- One of two long members under a robot station's deck; it carries load from the column to a levelling foot at the front.
- Datum: the outrigger's side face, x = 0; heights from the floor; y from the station's centre line.
- Deck underside at 177 mm. A closing plate stands at x = 1,219.
- Side room: from ballast plates at y = 180 to a skirt at y = 269.
- Cross members meet the inner side at x = 440, 580 and 1,179.
- The foot's 15 mm block sits below, centred at x = 1,182. Its M16 stem rises 58 mm above the block's underside; two M8 screws lie 19 mm off in both directions, on one diagonal. The block must stay at least 55 mm above the floor.
- Foot force up to 4 kN; the column's foot plate ends at x = 660.
- Dry hall with the odd splash. 400 a year.

The rail is a beam that the foot loads with 4 kN, 522 mm past the column's foot plate: about 2.1 kN m. A standard hollow section does this with a saw cut and three holes, where a folded channel would need closing plates to resist twist.

I take 80 × 100 × 8 mm in S235, standing upright. With a section modulus near 62,000 mm³ the stress is 34 MPa, and the foot gives way by about 0.3 mm, even without help from the deck. The 80 mm width fits between ballast and skirt, and the 100 mm height leaves the foot's block 62 mm above the floor.

The 8 mm wall also gives the two M8 threads one diameter of depth, so no nuts are needed inside the closed section. Between them a 17.5 mm hole lets the foot's stem rise into the rail. All three holes are in the underside near the free end, where bending is almost nil. The length is 1,219 mm, square at both ends.

The part in build123d (millimetres):

```python
"""Base rail. It lies along z, from the outrigger's side face at z = 0; y is up and x runs across the station, both from the middle of the section."""

from build123d import *

CLEAR = {2.5: 2.9, 3: 3.4, 4: 4.5, 5: 5.5, 6: 6.6, 8: 9, 10: 11, 12: 13.5, 14: 15.5, 16: 17.5}
BASE_X = (-522, 700)
SKIRT_T = 3
RAIL_W, RAIL_H, BASE_WALL = 80, 100, 8
BLOCK_W = 80
BLOCK_SCREW = 19
RAIL_L = BASE_X[1] - BASE_X[0] - SKIRT_T
FRONT_FOOT_X = BASE_X[1] - BLOCK_W / 2
DOWN = (Align.CENTER, Align.CENTER, Align.MAX)
Y = Vector(0, 1, 0)


def drill(d, depth):
    Cylinder(d / 2, depth, align=DOWN, mode=Mode.SUBTRACT)


def facing(point, way):
    """A place at point whose z looks that way."""
    return Plane(origin=point, z_dir=way).location


def box_tube(w, h, wall):
    """EN 10219 hollow section across z."""
    with BuildSketch() as tube:
        RectangleRounded(w, h, 2 * wall)
        RectangleRounded(w - 2 * wall, h - 2 * wall, wall, mode=Mode.SUBTRACT)
    return tube.sketch


def foot_holes(z, h):
    """Under a tube that lies along z: the foot's stem and the two screws of its block, with their sizes."""
    return [(facing((k * BLOCK_SCREW, -h / 2, z + k * BLOCK_SCREW), -Y), 8 if k else CLEAR[16]) for k in (-1, 0, 1)]


RAIL_HOLES = foot_holes(FRONT_FOOT_X - BASE_X[0], RAIL_H)
w = RAIL_W
h = RAIL_H
wall = BASE_WALL
length = RAIL_L
holes = RAIL_HOLES

with BuildPart() as tube:
    extrude(box_tube(w, h, wall), amount=length)
    for place, d in holes:
        with Locations(place):
            drill(d, wall + 1)

result = tube.part
```
